A folding ladder is only 355 mm wide, and this bar gives it a base of at least 750 mm. The folded ladder must stay under 950 mm wide. Take the ladder's middle as datum.

The two rails are centred at 165 mm either side. Each ends in a fork 25.4 mm wide and 64 mm deep along the rail, with 4.2 mm inner corners. A 10 mm spacer crosses the fork at half its depth, and the bar hangs on it. A plastic foot slides over each end of the bar and reaches 17 mm beyond it; a 4.8 mm blind rivet fixes it from below, 70 mm in from the bar's end.

Design for 1,000 N on the outer edge of one foot, up to 25° off the rails' line, across the bar. It stands in wet grass and mud. Quantity: 60,000 a year.

I make the bar 810 mm long, so the base is about 843 mm over the feet. That is above the 750 asked for and well inside the folded limit.

Up to 256 mm outside a rail, 1,000 N gives 256 N m; at 25° that is 232 N m the deep way and 108 the thin way. A rectangular tube on edge fits the fork. At 25 x 64 x 1.2 mm it has 3,090 mm³ and, at the spacer holes, 1,560: 75 + 69 = 144 MPa. Extruded 6063-T6 yields at about 170 MPa and doesn't rust.

After sawing, only drilling is left. Two 10.2 mm holes at 165 mm from the middle take the spacers. They go through the wide faces at half height. Two 5 mm holes in the lower wall, 335 mm from the middle, take the foot rivets. The 4 mm outer corners clear those of the fork.

CAD program (FreeCAD, mm):

```python
"""Stabiliser."""

import FreeCAD as App
import Part
from FreeCAD import Vector

WIDTH = 355
STILE_T = 25
STILE_Z = (WIDTH - STILE_T) / 2
BEAM_L, BEAM_H, BEAM_T, BEAM_R = 810, 64, 25, 4
BEAM_WALL = 1.2
SPACER_HOLE = 10.2
SOCKET_L = 58
STRAP_RIVET_AT = 12
STRAP_HOLE = 5
FOOT_AT = BEAM_L / 2 - SOCKET_L


def rounded_bar(thickness, height, radius):
    bar = Part.makeBox(
        BEAM_L, thickness, height, Vector(-BEAM_L / 2, -thickness / 2, -height / 2)
    )
    long_edges = [e for e in bar.Edges if e.BoundBox.XLength > BEAM_L / 2]
    return bar.makeFillet(radius, long_edges)


bore = rounded_bar(BEAM_T - 2 * BEAM_WALL, BEAM_H - 2 * BEAM_WALL, BEAM_R - BEAM_WALL)
beam = rounded_bar(BEAM_T, BEAM_H, BEAM_R).cut(bore)

holes = []
for x in (-STILE_Z, STILE_Z):
    holes.append(
        Part.makeCylinder(
            SPACER_HOLE / 2, 2 * BEAM_T, Vector(x, -BEAM_T, 0), Vector(0, 1, 0)
        )
    )
for x in (-(FOOT_AT - STRAP_RIVET_AT), FOOT_AT - STRAP_RIVET_AT):
    holes.append(
        Part.makeCylinder(STRAP_HOLE / 2, 2 * BEAM_WALL, Vector(x, 0, -BEAM_H / 2))
    )

result = beam.cut(holes)
Part.show(result)
```
